Design the member that joins a drone's arm root to its motor pod. Both ends sit in plastic sockets of 25.3 mm bore, 38 mm deep at the root and 28 mm at the pod, with 330 mm between their floors. Screws with flat 3 mm ends peg it: two at the root, 26.4 mm from that floor and level on opposite sides, and one at the pod, 10 mm from its floor, on one side. The pod must lean 3° sideways, half of the arms one way and half the other. The motor lifts with 25 N, 324 mm from the root's mouth, and a 4.6 mm and a 1.4 mm lead run through with 22 mm of slack. Forty a year, as light as is sensible.

A round tube suits both sockets and leaves room for the leads. I take 25 mm outside, which leaves 0.15 mm all round for adhesive, and a 0.6 mm wall.

Bending at the root's mouth is 25 N x 324 mm = 8.1 N m. The section modulus is 274 mm³, so the stress is 30 MPa, far below what 7075-T6 bears. The motor's end rises about 1.2 mm. The tube weighs about 43 g.

It is sawn to 330 mm and drilled in a jig. Two 3.1 mm holes take the root's pegs. At the pod's end there are also two, each turned 3° up from level on its own side. Only one is used. Turned over, the same tube leans its pod the other way, so one part serves all arms. The root's holes lie at mid-height, where lifting bends the wall least.

The model, in CadQuery:

```python
"""Arm tube. Turned over, the same tube leans its pod the other way."""

import math
import cadquery as cq

MOTOR_R = 1045 / 2
DIHEDRAL = 8
SIDE_TILT = 3  # leans each rotor's thrust the way that its torque yaws
FOLD_R = 146
ROOT_SCREW_X = 46
TUBE_SCREW_HOLE = 3.1
TUBE_D, TUBE_WALL, ARM_TUBE_L = 25, 0.6, 330
ARM_RISE = 10  # the tube's axis above the pin on which the arm folds
ARM_L = (MOTOR_R - FOLD_R + ARM_RISE * math.sin(math.radians(DIHEDRAL))) / math.cos(math.radians(DIHEDRAL))
POD_SEAT = 32
POD_SCREW_X = 42
TUBE_START = ARM_L - POD_SEAT - ARM_TUBE_L
ARM_TUBE_HOLES = [(ROOT_SCREW_X - TUBE_START, 0), (ROOT_SCREW_X - TUBE_START, 180), (ARM_L - POD_SCREW_X - TUBE_START, SIDE_TILT), (ARM_L - POD_SCREW_X - TUBE_START, 180 - SIDE_TILT)]

tube = (
    cq.Workplane("YZ")
    .circle(TUBE_D / 2)
    .circle(TUBE_D / 2 - TUBE_WALL)
    .extrude(ARM_TUBE_L)
)
for x, angle in ARM_TUBE_HOLES:
    hole = (
        cq.Workplane("XZ")
        .center(x, 0)
        .circle(TUBE_SCREW_HOLE / 2)
        .extrude(-TUBE_D)
        .rotate((0, 0, 0), (1, 0, 0), angle)
    )
    tube = tube.cut(hole)

result = tube
```
